- Job: keeps a table's upper drawer from tipping when it is pulled out, and holds the table top down.
- Datum: the underside of the top, and the inner face of the side apron.
- The apron has a rebate along its upper edge, 6 mm deep and 17 mm high. The drawer runs 0.8 mm below that.
- The drawer's side passes 10.8 to 20.8 mm from the apron's face.
- A runner below reaches 24 mm from that face and blocks a screwdriver there.
- Room lengthways: 274 mm, from the front rail to the rear post.
- The top is screwed from below with 4 x 30 mm countersunk screws. It is 450 mm wide and changes by about 3 mm a year across its width.
- Load: 7.5 N upward from the drawer's tail, sliding.
- 120 a year.

The screws decide the width. They have to stand further in than the runner below, or no bit reaches them. At 36 mm from the apron's face their slots clear both the runner and the track of the drawer's side. A strip 56 mm wide, 6 of it in the rebate, leaves about 8 mm of wood beyond the countersinks.

Each slot has 4 mm of travel across the table, more than the whole top moves in a year, so the top can't split against its screws. The countersink follows the slot, and the head slides flush, out of the drawer's way.

The strip is 17 mm thick to fill the rebate. A 30 mm screw then goes 13 mm into the top. It is waxed pine, 273 mm long, sawn from planed stock and glued along the apron with the grain.

CAD program (OpenSCAD, mm):

```openscad
/*
Kicker. Its countersunk slots let the top swell and shrink.

The origin lies midway along and across the strip's upper face: z = 0 is the
underside of the top, and the apron's inner face is at x = 22.
*/

$fn = 96;

CASE_W = 420;
CASE_D = 390;
POST = 46;
TOP_RAIL_T = 17;
TOP_RAIL_D = 70;
APRON_T = 18;
HOUSING = 6;
KICKER_W = 56;
END_PLAY = 0.5;
BRACKET_RAIL_T = 18;
APRON_X = CASE_W / 2 - BRACKET_RAIL_T - APRON_T / 2;
HOUSING_X = APRON_X - APRON_T / 2 + HOUSING;
SCREW_4 = [4.5, 8.4, 2.8, 14];
SLOT_X = 138;
SLOT_Y = 100;
SLOT_PLAY = 4;
KICKER_L = CASE_D - POST - TOP_RAIL_D - 2 * END_PLAY;
KICKER_X = HOUSING_X - KICKER_W / 2;

hole = SCREW_4[0];
head = SCREW_4[1];
eps = 0.01;

// Slot along x, rising from z = 0, with SLOT_PLAY between its end centres
module slot(h, r1, r2) {
    hull()
        for (s = [-1, 1])
            translate([s * SLOT_PLAY / 2, 0, 0])
                cylinder(h = h, r1 = r1, r2 = r2);
}

module countersunk_slot() {
    translate([0, 0, -eps]) {
        slot(TOP_RAIL_T + 2 * eps, hole / 2, hole / 2);
        slot((head - hole) / 2 + 2 * eps, head / 2 + eps, hole / 2 - eps);
    }
}

translate([0, 0, -TOP_RAIL_T])
    difference() {
        translate([-KICKER_W / 2, -KICKER_L / 2, 0])
            cube([KICKER_W, KICKER_L, TOP_RAIL_T]);
        for (s = [-1, 1])
            translate([SLOT_X - KICKER_X, s * SLOT_Y, 0])
                countersunk_slot();
    }
```
